Four supports per cabinet, 1,200 a year, hold two large liquid-filled pipes above the floor frame.

Each stands on a steel beam, 100 wide or in one place 80. Take x across the beam from its centre line, y along it, z from its top. The beam has M6 threads at x = 0, y = ±95.

The pipe is 168 in diameter and runs along x, its axis at y = 0, z = 245. Side branches leave it right above most of the beams, so the pipe can only be gripped at x = 80. The grip is an M10 U-bolt with legs at y = ±89 that end at z = 141; its nuts go on from below.

The heaviest support carries 1,500 N straight down. Indoors, with possible drips.

The load comes down 80 to the side of the screws, so the natural shape is a Z: a foot on the beam, an upright web, and a shelf under the pipe. Two bends make it from one blank of 5 mm S235, 230 long.

The shelf's top is at 161, where the underside of the pipe lies. Two 11 holes take the U-bolt, whose legs stand out 15 below the shelf's underside for the nuts. The web's outer face is at x = 40, the edge of the narrower beam. The bend's outside radius of 10 leaves the foot flat up to x = 30.

At the upper bend the moment is 1,500 × 42.5 = 63,750 N·mm. Over 230 × 5² / 6 = 958 mm³ that makes 67 MPa, well under the yield of 235. The load tips the foot about the end of its flat, 30 from the screws, so each M6 pulls with 1,500 × 50 / 30 / 2 = 1,250 N.

It is laser cut, folded and powder coated.

The model, in CadQuery:

```python
"""Stand."""

import cadquery as cq

BASE = 120
RAIL_T = 4
SKID_T = 5
BEARER_HIGH = 60
BAR = (80, 15)
BEARER_TOP = BASE + RAIL_T + BEARER_HIGH
BED = BEARER_TOP + BAR[1]
DN150 = (168, 3.5)
STAND_REACH = 80
SHAFT_HIGH = 200
SHIM = 5
PUMP_RAIL = (40, 25)
LOW_Z = BED + PUMP_RAIL[1] + SHIM + SHAFT_HIGH
STAND_HOLES = 190


def corners(*places):
    """The bend edges nearest to two places (x, z) of the section."""
    a, b = [cq.selectors.NearestToPointSelector((x, 0, z)) for x, z in places]
    return a + b


high = LOW_Z - DN150[0] / 2 - BEARER_TOP - SKID_T
web = STAND_REACH / 2
top = high + SKID_T

result = (
    cq.Workplane("XZ")
    .polyline([
        (-25, 0), (web, 0), (web, high), (STAND_REACH + 25, high),
        (STAND_REACH + 25, top), (web - SKID_T, top), (web - SKID_T, SKID_T), (-25, SKID_T),
    ])
    .close()
    .extrude(115, both=True)
    .edges(corners((web, 0), (web - SKID_T, top)))
    .fillet(2 * SKID_T)
    .edges(corners((web, high), (web - SKID_T, SKID_T)))
    .fillet(SKID_T)
    .copyWorkplane(cq.Workplane("XY", origin=(0, 0, top)))
    .pushPoints([(0, s * STAND_HOLES / 2) for s in (-1, 1)])
    .hole(6.6)
    .copyWorkplane(cq.Workplane("XY", origin=(0, 0, top)))
    .pushPoints([(STAND_REACH, s * (DN150[0] / 2 + 5)) for s in (-1, 1)])
    .hole(11)
)
```
